I need an anchor for the fixed end of the cable chain that follows a mill's spindle up and down. Look at the carriage from its right-hand edge and take the chain's first pivot as datum. The chain leaves it upward, leaning back to 72 degrees above the horizontal, so that none of its links is bent the wrong way.

The chain's end piece runs back down the same line, with M3 screws at 17 and 29 mm from the pivot. Its foot is on the rear side, 10.3 mm off that line. The chain is 28 mm wide, centred 26 mm out from the carriage's edge. That edge is 8.5 mm thick and has two M4 threads, 2.3 mm ahead of the pivot, 2 and 16 mm above it. Allow 20 N from the cables. 120 a year.

The lean is the awkward part: the screws stand in an upright row, but the chain's foot doesn't. I put the angle into the flat blank, so a single square bend is enough. The base lies on the carriage's edge with its two 4.5 mm holes set askew to the bend. The flange then comes out parallel to the chain's line.

The flange stands 40 mm out from the edge, just to the chain's far side, and is 24 mm long, enough for both M3 screws. It supports the foot from behind. From there the base reaches up as an arm to the carriage's threads.

It is 3 mm DC01, laser-cut and bent. That gives six turns of M3 in the flange, tapped in a jig, so no nuts are needed behind it. 20 N at 26 mm is only 0.5 N m. Tumbled and powder coated.

The part in CadQuery (millimetres):

```python
"""Z chain bracket.

X runs up the chain's leaning line, Y to the front and Z out from the carriage's edge, which is z = 0.
The flange's rear face is y = 0, so the chain's first pivot lies at x = 0, y = 13.34.
"""

import math
import cadquery as cq

PLATE = 9.53  # 3/8 inch aluminium plate
BRACKET_T = 3.04
CLEAR = {3: 3.4, 4: 4.5, 5: 5.5, 6: 6.6, 8: 9}
BLOCK_H = 20
RAIL_SEAT = 1
X_SHAFT_X = 30
CARRIAGE_BACK = X_SHAFT_X - BLOCK_H
CARRIAGE_W = 138
CARRIAGE_EDGE = PLATE - RAIL_SEAT
CHAIN_SEAT, CHAIN_HOLES = 10.3, (17, 29)  # an end's foot and screws, from its pivot
Z_CHAIN_Y = -95
Z_CHAIN_FIXED = (8, 662)
Z_CHAIN_RISE = 72

Z_ANCHOR_ZS = (664, 678)  # screws of the Z chain's bracket, in the right edge


def anchor_screw(z):
    rise = math.radians(Z_CHAIN_RISE)
    u, v = CARRIAGE_BACK - CARRIAGE_EDGE / 2 - Z_CHAIN_FIXED[0], z - Z_CHAIN_FIXED[1]
    return (u * math.cos(rise) + v * math.sin(rise),
            v * math.cos(rise) - u * math.sin(rise) + CHAIN_SEAT + BRACKET_T)


Z_ANCHOR_SCREWS = [anchor_screw(z) for z in Z_ANCHOR_ZS]

t, (x0, x1, height) = BRACKET_T, (-35, -11, 40)

flange = (
    cq.Workplane("YZ", origin=(x0, 0, 0))
    .polyline([(0, 0), (4 * t, 0), (4 * t, t), (t, t), (t, height), (0, height)])
    .close()
    .extrude(x1 - x0)
    .edges("|X and <Y and <Z")
    .fillet(2 * t)
    .edges(cq.selectors.NearestToPointSelector(((x0 + x1) / 2, t, t)))
    .fillet(t)
)

base = (
    cq.Workplane("XY")
    .polyline([(x0, 2 * t), (x1, 2 * t), (-11, 10), (21, 10), (21, 28), (-35, 17)])
    .close()
    .extrude(t)
    .edges("|Z")
    .filter(lambda e: e.Center().y > 3 * t)
    .fillet(2)
)

screws = cq.Workplane("XY").pushPoints(Z_ANCHOR_SCREWS).circle(CLEAR[4] / 2).extrude(t)
chain_taps = (
    cq.Workplane("XZ")
    .pushPoints([(-d, -Z_CHAIN_Y - CARRIAGE_W / 2) for d in CHAIN_HOLES])
    .circle(3 / 2)
    .extrude(-t)
)

result = flange.union(base).cut(screws).cut(chain_taps)
```
